For the top of each quadcopter rotor I want a plate that keeps two folding blades on their pivots. Customers will take it off to change a blade, so it should go back only in the right place and bear repeated screwing.

Put the datum on the rotor axis, at the top of the hub's middle boss, which is 5.2 mm across and carries the plate. The pivots are at x ±7.3 mm, 3.5 mm across at the tip, and stand 0.3 mm above the datum. The blades' eyes are 8.4 mm across, with up to 0.2 mm of room under the datum, and push up with 0.35 N each.

Three screws go down through the plate: two of 1.7 mm into the pivots and one of 1.6 mm on the axis. All heads are 3.2 mm across and must seat 1.6 mm above the datum to reach their threads correctly. Speed is up to 5,900 rpm; 400,000 a year.

The lift on the blades is tiny, so stiffness under three screws matters more than strength. A solid plate as thick as the screw seats need would weigh more. I use ABS with a 1 mm floor, a rim about 1 mm wide that rises to 1.9 mm, and a 1 mm rib along the middle.

Three bosses, 5.2 mm across at the top, rise level with the rim, and a recess in each puts the screw's seat at 1.6 mm. The bosses' sides slope at 30°, so the screw force spreads into the floor.

The outline is a 23.6 × 9 mm oblong, just wider than the blades' eyes, and it covers them whichever way they fold. The rim's outer edge is rounded 0.3 mm for fingers.

Underneath, two recesses 3.7 mm wide and 0.3 mm deep drop over the pivots' tips. They place the plate before the screws go in, and it fits either way round. All three holes are 1.9 mm, so one pin size serves the mould.

A customer can also turn the plate over, so it works either side up. With plain bosses 1.6 mm high and a 2.1 mm rim, the seats of an upturned plate would rest on the pivots' tips, and the rim, 0.5 mm prouder, would reach 0.2 mm below the datum: the blades' eyes would lose all their room and could jam. So the recesses in the bosses are 3.7 mm wide and 0.3 mm deep, like those underneath, and the underside has a third one in the middle. Whichever side is up, the heads seat at 1.9 - 0.3 = 1.6 mm, two recesses drop over the pivots' tips, and nothing reaches below the datum, so the blades' eyes keep their room.

The model, in CadQuery:

```python
"""Clamp plate. A rimmed plate with three bosses on a rib; the hub's pivots locate it, either side up.

The origin is on the rotor axis, 41.7 mm below the brief's datum, which is at CLAMP_Z.
"""

import cadquery as cq

CLAMP_Z = 41.7
CLAMP_SEAT = 43.3
CLAMP_TOP = 43.6
PIVOT_R = 7.3
HUB_W = 9
PIVOT_D = 3.6
PIVOT_UP = 0.3
LARGE = (1.7, 3.2, 1.41, 1.35)

PIVOT_PLACES = [(-PIVOT_R, 0), (PIVOT_R, 0)]


def hub_prism(z0, z1, angle, less=0):
    """The hub's plan extruded from z0 to z1; it narrows toward z1 by the draft angle."""
    width = HUB_W - 2 * less
    return (
        cq.Workplane("XY", origin=(0, 0, z0))
        .slot2D(2 * PIVOT_R + width, width)
        .extrude(z1 - z0, taper=angle)
    )


def posts(d, z0, z1, angle=0):
    """Round bosses or core pins of diameter d at z0 that narrow toward z1."""
    return (
        cq.Workplane("XY", origin=(0, 0, z0))
        .pushPoints([*PIVOT_PLACES, (0, 0)])
        .circle(d / 2)
        .extrude(z1 - z0, taper=angle)
    )


floor = CLAMP_Z + 1
rib_h = CLAMP_SEAT - 0.2 - floor

plate = hub_prism(CLAMP_Z, CLAMP_TOP, 2).faces(">Z").edges().fillet(0.3)
plate = plate.cut(hub_prism(CLAMP_TOP, floor, 5, less=1))
plate = plate.union(posts(6.2, floor, CLAMP_TOP, 30))
plate = plate.union(
    cq.Workplane("XY", origin=(0, 0, floor)).rect(2 * PIVOT_R, 1).extrude(rib_h)
)
# The same recesses on both sides: the lower ones take the pivots' tips, the upper ones the screws' heads
for face, end in ((CLAMP_Z, CLAMP_Z + PIVOT_UP), (CLAMP_TOP, CLAMP_SEAT)):
    plate = plate.cut(posts(PIVOT_D + 0.1, face, end, 5))
plate = plate.cut(posts(LARGE[0] + 0.2, CLAMP_Z - 1, CLAMP_TOP + 1))

result = plate
```
